The rear yoke of an ATV drive shaft takes torque from the transmission and lets the shaft slide. Measure from the joint's centre.

- Transmission shaft: ISO 4156 spline, 22 teeth, module 1, 30 degrees. Its end lies at 61 mm, ±3 in use, and must be able to come in to 41 mm when the drive shaft is taken off.
- At least 1.5 spline diameters (33 mm) stay engaged in use.
- The inner end of the bore is closed by a bought cup-shaped plug, 24.15 mm across and 5 mm high, with a 2 mm hole that lets out air and surplus grease. It must withstand a grease gun.
- An M6 nipple with a 5.5 mm shank feeds the spline.
- Two 20.03 mm js5 bearing cups are pressed in on one axis, outer ends at 25.7 mm; their clips bear on the yoke at 17 mm.
- The other yoke's ears reach 26 mm out, are 30 mm across, and swing 30 degrees.
- Torque 300 N m; swept room 70 mm; 20,000 a year.

With its end at 64 mm at worst, the transmission shaft needs a barrel to at least 97 mm. The barrel ends at 98, so 34 mm stays engaged, of which the mouth's chamfer takes 1 mm at the pitch circle. The plug's seat is at 38 mm, 3 mm beyond the shaft's innermost place.

The yoke is forged in C45 and its bore runs right through, because a broach can't cut a blind spline. The plug then presses into a 24 mm seat from the fork side. Four lugs, 3 mm wide, are shaved from the wall over its rim to hold it against the grease. They do so only because the plug's hole relieves the pressure: on a closed plug a gun's 400 bar would push with 40 × 452 = 18,000 N, and the lugs' 12 mm² shear at about 5,000 N.

The barrel is 30 mm across: 300,000 × 15 / 49,600 = 91 MPa outside the teeth. Its 3.25 mm wall is too thin for the nipple, so a boss rises to 17.5 mm from the axis and gives 5.75 mm for the thread. It stands at 81 mm, where the shaft's teeth always lie beneath to spread the grease.

The throat is 30.5 mm deep, clear of the other ears, which dip 26 mm.

CAD program (CadQuery, mm):

```python
"""Slip yoke."""

import cadquery as cq
from math import acos, cos, hypot, radians, sin, tan

UPRIGHT = (True, True, False)
DRAFT, STOCK, EAR_STOCK = 5, 1.5, 2.2
EAR_R, EAR_IN, EAR_OUT, EAR_EDGE, EAR_BORE = 15, 17, 26, 3.5, 20
CLIP_FACE, RUN_OUT_R = 13.5, 3  # the ears' inner faces are flat this far past the bore's axis
BORE_LEAD, LEAD_ANGLE = 0.4, 30  # the chamfer that starts a cup in its bore
RIM_EDGE, RIM_STEP, THROAT_R, WAIST_R, BLEND = 1.5, 0.3, 5, 25, 2
SEAM_W, SEAM_H = 2.5, 0.4  # the ridge that the trimmed flash leaves
BARREL_D, BARREL_END, BARREL_CHAMFER = 30, 98, 1
PAD_AT, PAD_L, PAD_W, PAD_TOP = 57, 14, 10, 15.5  # an oval pad on the barrel
BOSS_D, BOSS_TOP = 10.5, 17.5  # spot-faced, and high enough for the nipple's whole thread
NIPPLE_AT = 81
NIPPLE_THREAD = 6
PLUG_D = 24
PLUG_H = 5
PLUG_SEAT = 38
STAKES, STAKE_W, STAKE_OVER, STAKE_H, STAKE_CUT = 4, 3, 0.8, 1, 0.4  # lugs shaved down from the seat's wall onto the plug's rim
SLIP_FORK = dict(width=17, arm=24.5, horn=(24, 34, 9), back=41, corner=(16, 26), floor=30.5, hub=(BARREL_D, BARREL_END), bell=(48, 23, 33, 7))
TEETH, MODULE, PRESSURE = 22, 1, 30
SPLINE_MINOR, SPLINE_MAJOR, MOUTH_D = 21.1, 23.5, 24
SPACE_W = 1.63  # on the pitch circle: class 6H is 1.603 to 1.656, for a shaft's tooth of 1.571 at most


def joins_ear(edge):
    """Whether an edge runs where the underside of an ear meets the rim."""
    box, ends = edge.BoundingBox(), (edge.startPoint(), edge.endPoint())
    return box.ymin < -1 and box.zmax < -3 and all(hypot(p.y, p.z) < EAR_R + 0.01 for p in ends)


def fork(width, arm, horn, back, corner, floor, hub, bell):
    """A yoke's forging: two round ears on a U-shaped rim, and a bell that swells into it from the hub."""
    (horn_x, horn_z, horn_r), (corner_x, corner_z), (hub_d, hub_end), (foot, bell_r, shoulder, blend) = horn, corner, hub, bell
    ear_x, ear_w = (EAR_IN + EAR_OUT) / 2, EAR_OUT - EAR_IN + 2 * EAR_STOCK
    lean = 2 * EAR_R * tan(radians(DRAFT))
    ears = (
        cq.Workplane("XY", origin=(0, 0, -2 * EAR_R))
        .polyline([
            (ear_x - ear_w / 2 + lean, -2 * EAR_R),
            (ear_x + ear_w / 2 - lean, -2 * EAR_R),
            (ear_x + ear_w / 2, 0),
            (ear_x - ear_w / 2, 0),
        ])
        .close()
        .extrude(4 * EAR_R)
        .intersect(cq.Workplane("YZ").circle(EAR_R).extrude(2 * EAR_OUT))
        .edges("%ELLIPSE")
        .fillet(EAR_EDGE)
        .mirror("YZ", union=True)
    )

    profile = (
        cq.Sketch()
        .segment((0, -5), (0, -2 * hub_end))
        .segment((hub_d / 2, -2 * hub_end))
        .segment((hub_d / 2, -foot))
        .segment((bell_r, -shoulder))
        .segment((bell_r, -5))
        .close()
        .assemble()
        .vertices(cq.selectors.BoxSelector((1, -foot - 1, -1), (bell_r + 1, 1 - shoulder, 1)))
        .fillet(blend)
        .reset()
    )
    flat, end = width - RIM_STEP, -hub_end - STOCK
    flats = (
        cq.Workplane("YZ", origin=(-2 * EAR_OUT, 0, 0))
        .polyline([(flat, 0), (-flat, 0), (-flat, end), (0, end - flat * tan(radians(DRAFT))), (flat, end)])
        .close()
        .extrude(4 * EAR_OUT)
    )
    throat = (
        cq.Workplane("XZ", origin=(0, width, 0))
        .polyline([(-corner_x - 2.5, -floor - 2.5), (corner_x + 2.5, -floor - 2.5), (arm - 2, 0), (2 - arm, 0)])
        .close()
        .extrude(2 * width)
    )
    body = (
        cq.Workplane("XZ")
        .placeSketch(profile)
        .revolve(360, (0, 0, 0), (0, 1, 0))
        .intersect(flats)
        .cut(throat)
    )

    plan = (
        cq.Sketch()
        .arc((-horn_x, -horn_z), (0, -back), (horn_x, -horn_z))
        .segment((horn_x, -horn_z), (arm, 0))
        .segment((arm, 0), (EAR_IN, 0))
        .segment((EAR_IN, 0), (corner_x, -corner_z))
        .arc((corner_x, -corner_z), (0, -floor), (-corner_x, -corner_z))
        .segment((-corner_x, -corner_z), (-EAR_IN, 0))
        .segment((-EAR_IN, 0), (-arm, 0))
        .segment((-arm, 0), (-horn_x, -horn_z))
        .assemble()
        .vertices("<Y")
        .fillet(horn_r)
        .reset()
        .vertices(cq.selectors.BoxSelector((-corner_x - 1, -corner_z - 1, -1), (corner_x + 1, 1 - corner_z, 1)))
        .fillet(THROAT_R)
        .reset()
    )
    waist = EAR_R - 0.7
    flank = (
        cq.Workplane("YZ", origin=(-2 * EAR_OUT, 0, 0))
        .polyline([(0, 1), (-waist, 1), (-waist, -3), (-width, 2 - corner_z), (-width, -hub_end), (0, -hub_end)])
        .close()
        .extrude(4 * EAR_OUT)
        .edges("|X")
        .filter(lambda e: -corner_z < e.Center().z < 0)
        .fillet(WAIST_R)
    )
    yoke = (
        cq.Workplane("XZ")
        .placeSketch(plan)
        .extrude(width + 1, taper=DRAFT)
        .intersect(flank)
        .faces()
        .filter(lambda f: abs(f.normalAt().y) < 0.2 and f.Center().z < -4)
        .edges()
        .filter(lambda e: e.BoundingBox().ymax < -width / 2)
        .fillet(RIM_EDGE)
        .union(ears)
        .edges()
        .filter(joins_ear)
        .fillet(BLEND)
        .mirror("XZ", union=True)
        .union(body)
    )

    # the flash line
    parting = cq.Workplane("XZ", origin=(0, SEAM_W / 2, 0))
    ear_plates = (
        parting.pushPoints([(-ear_x, 0), (ear_x, 0)])
        .rect(ear_w, 2 * EAR_R)
        .extrude(SEAM_W)
        .edges("|Y")
        .fillet(EAR_EDGE)
    )
    seam = (
        parting.placeSketch(profile)
        .extrude(SEAM_W)
        .mirror("YZ", union=True)
        .intersect(cq.Workplane("XY").box(4 * EAR_OUT, 2 * SEAM_W, 2 * hub_end))
        .union(parting.placeSketch(plan).extrude(SEAM_W))
        .union(ear_plates)
        .faces(">Y")
        .wires()
        .toPending()
        .offset2D(SEAM_H)
        .extrude(SEAM_W, combine=False)
        .cut(throat)
    )
    return yoke.union(seam)


def slip_yoke_forging():
    foot = BARREL_D / 2 - 2
    boss = (
        cq.Workplane("ZX", origin=(0, foot, -NIPPLE_AT))
        .circle(BOSS_D / 2)
        .extrude(BOSS_TOP + STOCK - foot, taper=2 * DRAFT)
    )
    pad = (
        cq.Workplane("ZX", origin=(0, foot, -PAD_AT))
        .slot2D(PAD_L + 1, PAD_W + 1)
        .extrude(PAD_TOP - foot, taper=3 * DRAFT)
    )
    return fork(**SLIP_FORK).union(boss).union(pad)


def machined(forging, *cut):
    """Faces, bores and chamfers the ears, and turns away the outline given as (radius, z) at the hub's end."""
    inside = (
        cq.Workplane("XY")
        .box(2 * EAR_IN, 4 * EAR_R, 2 * (CLIP_FACE + RUN_OUT_R))
        .edges("|Y and <Z")
        .fillet(RUN_OUT_R)
    )
    outside = (
        cq.Workplane("XY")
        .pushPoints([(-EAR_OUT - EAR_R / 2, 0), (EAR_OUT + EAR_R / 2, 0)])
        .box(EAR_R, 4 * EAR_R, 3 * EAR_R)
    )
    r, slope = EAR_BORE / 2, tan(radians(LEAD_ANGLE))
    bores = (
        cq.Workplane("XZ")
        .polyline([(EAR_IN, 0), (EAR_OUT, 0), (EAR_OUT, r + BORE_LEAD), (EAR_OUT - BORE_LEAD / slope, r), (EAR_IN, r)])
        .close()
        .revolve(360, (0, 0, 0), (1, 0, 0))
        .mirror("YZ", union=True)
    )
    turned = cq.Workplane("XZ").polyline(cut).close().revolve(360, (0, 0, 0), (0, 1, 0))
    return forging.cut(inside).cut(outside).cut(bores).cut(turned)


def hub_cut(d, end, edge):
    """The end face of a splined hub with its two chamfers, and the bore."""
    r, mouth = SPLINE_MINOR / 2, MOUTH_D / 2
    return (0, 0), (0, -end - 9), (d / 2 + 1, -end - 9), (d / 2 + 1, edge + 1 - end), (d / 2 - edge, -end), (mouth, -end), (r, mouth - r - end), (r, 0)


def spline_flank():
    """Three points on the involute flank of a tooth space that lies on +X."""
    base, involute = TEETH * MODULE / 2 * cos(radians(PRESSURE)), lambda a: tan(a) - a
    radii = (SPLINE_MINOR / 2 - 0.1, TEETH * MODULE / 2, SPLINE_MAJOR / 2)
    turns = [SPACE_W / (TEETH * MODULE) + involute(radians(PRESSURE)) - involute(acos(base / r)) for r in radii]
    return [(r * cos(a), r * sin(a)) for r, a in zip(radii, turns)]


def spline_spaces(end):
    flank = spline_flank()
    other = [(x, -y) for x, y in flank]
    space = (
        cq.Workplane("XY")
        .moveTo(*flank[0])
        .threePointArc(flank[1], flank[2])
        .lineTo(*other[2])
        .threePointArc(other[1], other[0])
        .close()
        .extrude(-end - 1)
        .val()
    )
    return cq.Workplane("XY").polarArray(0, 180 / TEETH, 360, TEETH).eachpoint(lambda loc: space.moved(loc))


def slip_yoke_blank():
    nipple = cq.Workplane("ZX", origin=(0, BOSS_TOP, -NIPPLE_AT))
    return (
        machined(slip_yoke_forging(), *hub_cut(BARREL_D, BARREL_END, BARREL_CHAMFER))
        .cut(spline_spaces(BARREL_END))
        .cut(cq.Workplane("XY").cylinder(2 * PLUG_SEAT, PLUG_D / 2))
        .cut(nipple.circle(BOSS_D / 2).extrude(2 * STOCK))
        .cut(nipple.circle(NIPPLE_THREAD / 2).extrude(-BOSS_TOP / 2))
    )


stakes = cq.Workplane("XY", origin=(0, 0, PLUG_H - PLUG_SEAT)).polarArray(PLUG_D / 2, 180 / STAKES, 360, STAKES)
yoke = (
    slip_yoke_blank()
    .cut(stakes.box(2 * STAKE_CUT, STAKE_W, PLUG_H, centered=UPRIGHT))
    .union(stakes.box(2 * STAKE_OVER, STAKE_W, STAKE_H, centered=UPRIGHT))
)

result = yoke
```
